Between a motor and a robot's shoulder runs an intermediate shaft in oil. Its datum is the outer side of the first bearing.

Bearings, both 20 × 47 × 14 mm: 0 to 14 and 85 to 99 mm. The slow wheel it drives has 76 teeth, module 2, 20°, at 93 mm centres, and its teeth lie from 15.9 to 47 mm. The fast wheel that drives it has a 25 mm bore, a hub from 54 to 82 mm and an 8 × 7 × 22 key. The stage needs 17 teeth on this shaft.

Peak torque is 93 Nm, in both directions, with frequent reversals over two shifts a day. Teeth can't be ground after hardening. Please plan for 750 a year.

Seventeen teeth at module 2 have a root circle of 29 mm. A separate pinion on a 25 mm seat would keep 2 mm under its teeth, less at a keyway, so I cut the teeth into the shaft itself.

It is turned from 16MnCr5, hobbed, case-hardened, and ground on journals and wheel seat only. The teeth are cut 0.06 mm thin, as room for what the quench does to them. They run from 15.5 to 48 mm, just past the wheel at both ends. Beyond them the shaft is 28.4 mm thick on the fast wheel's side and 26 mm on the other, both under the root circle, so the hob runs out freely. The 28.4 mm step is also the wheel's shoulder.

Peak torque puts 5.5 kN on the teeth. With the bearings' middles 85 mm apart that bends the root section by about 100 Nm, or 42 MPa. The wheel seat is 25.03 mm for a press fit, with the key as well for the reversals.

CAD program (build123d, mm):

```python
"""Countershaft, along z. The brief's datum, the outer side of the first bearing, is at z = 80."""

import math
from build123d import *

def polar(radius, angle, about=(0, 0)):
    return about[0] + radius * math.cos(math.radians(angle)), about[1] + radius * math.sin(math.radians(angle))


TIGHT = 0.02
LEAD_IN = 0.5
SLOW_MODULE = 2
SHAFT_TEETH = 17
BACKLASH = 0.06  # a gear: room for the quench, since the teeth are not ground after it
COUNTER_BEARING = (20, 47, 14)
COUNTER_Z = (80, 165)
SHAFT_FACE = (95.5, 128)
COUNTER_BORE = 25
COUNTER_HUB = (134, 162)
COUNTER_KEY, COUNTER_KEY_Z = (8, 7, 22), 148


def broken(profile):
    """A turned profile of (r, z) or (r, z, chamfer), with its chamfers drawn out."""
    out = []
    for before, here, after in zip(profile[-1:] + profile[:-1], profile, profile[1:] + profile[:1]):
        if len(here) == 2:
            out.append(here)
        else:
            out += [tuple(h + (q - h) * here[2] / math.dist(p[:2], here[:2]) for h, q in zip(here[:2], p)) for p in (before, after)]
    return out


def half_section(profile, balls=(), coves=()):
    """The face that is revolved about z. Between points that lie on one of the balls, given by their radii, or on one of the coves (r, z, radius), it runs on that arc."""
    points, edges = [Vector(r, 0, z) for r, z in broken(profile)], []
    arcs = [(Vector(r, 0, z), radius) for r, z, radius in (*((0, 0, radius) for radius in balls), *coves)]
    for a, b in zip(points, points[1:] + points[:1]):
        on = [c + (a + b - c * 2).normalized() * radius for c, radius in arcs if abs((a - c).length - radius) + abs((b - c).length - radius) < 1e-6]
        edges.append(Edge.make_three_point_arc(a, on[0], b) if on else Edge.make_line(a, b))
    return Face(Wire(edges))


def tip_radius(module, teeth):
    return module * (teeth + 2) / 2


def tooth_gaps(module, teeth, z, backlash=BACKLASH):
    """What the hob takes from a blank: 20 degree involute gaps, with a tooth on +x."""
    pitch, pressure = module * teeth / 2, math.radians(20)
    base, root, top = pitch * math.cos(pressure), pitch - 1.25 * module, tip_radius(module, teeth) + 0.1
    involute = lambda r: math.tan(math.acos(base / r)) - math.acos(base / r)
    half = lambda r: math.degrees((math.pi * module / 2 + backlash) / (2 * pitch) - involute(pitch) + involute(max(r, base)))
    start, gaps = max(base, root), []
    for k in range(teeth):
        at = lambda r, side: Vector(*polar(r, (k + 0.5) * 360 / teeth + side * half(r)), z)
        edges = [Edge.make_three_point_arc(at(start, s), at((start + top) / 2, s), at(top, s)) for s in (1, -1)]
        edges += [Edge.make_line(at(root, s), at(start, s)) for s in (1, -1) if start > root]
        edges += [Edge.make_line(at(root, 1), at(root, -1)), Edge.make_three_point_arc(at(top, 1), at(top + 0.2, 0), at(top, -1))]
        gaps.append(Face(Wire(edges)))
    return gaps


def key_seat(key, shaft_d, z):
    """Where a parallel key lies on its shaft: on +x, sunk by DIN 6885."""
    return Plane((shaft_d / 2 - {5: 3, 6: 3.5, 8: 4, 14: 5.5}[key[0]], 0, z), x_dir=(0, 0, 1), z_dir=(1, 0, 0))


JOURNAL = (COUNTER_BEARING[0] + TIGHT / 2) / 2
COUNTERSHAFT = [(0, COUNTER_Z[0] + 0.5), (JOURNAL, COUNTER_Z[0] + 0.5, LEAD_IN), (JOURNAL, COUNTER_Z[0] + COUNTER_BEARING[2]), (13, COUNTER_Z[0] + COUNTER_BEARING[2]), (13, SHAFT_FACE[0]),
                (tip_radius(SLOW_MODULE, SHAFT_TEETH), SHAFT_FACE[0]), (tip_radius(SLOW_MODULE, SHAFT_TEETH), SHAFT_FACE[1]), (14.2, SHAFT_FACE[1]), (14.2, COUNTER_HUB[0]),
                ((COUNTER_BORE + 1.5 * TIGHT) / 2, COUNTER_HUB[0]), ((COUNTER_BORE + 1.5 * TIGHT) / 2, COUNTER_Z[1], LEAD_IN), (JOURNAL, COUNTER_Z[1]),
                (JOURNAL, COUNTER_Z[1] + COUNTER_BEARING[2] - 0.5, LEAD_IN), (0, COUNTER_Z[1] + COUNTER_BEARING[2] - 0.5)]

with BuildPart() as shaft:
    revolve(half_section(COUNTERSHAFT), Axis.Z)
    with BuildSketch(key_seat(COUNTER_KEY, COUNTER_BORE, COUNTER_KEY_Z)):
        SlotOverall(COUNTER_KEY[2], COUNTER_KEY[0])
    extrude(amount=COUNTER_KEY[1], mode=Mode.SUBTRACT)
    extrude(tooth_gaps(SLOW_MODULE, SHAFT_TEETH, SHAFT_FACE[0]), SHAFT_FACE[1] - SHAFT_FACE[0], dir=(0, 0, 1), mode=Mode.SUBTRACT)

result = shaft.part
```
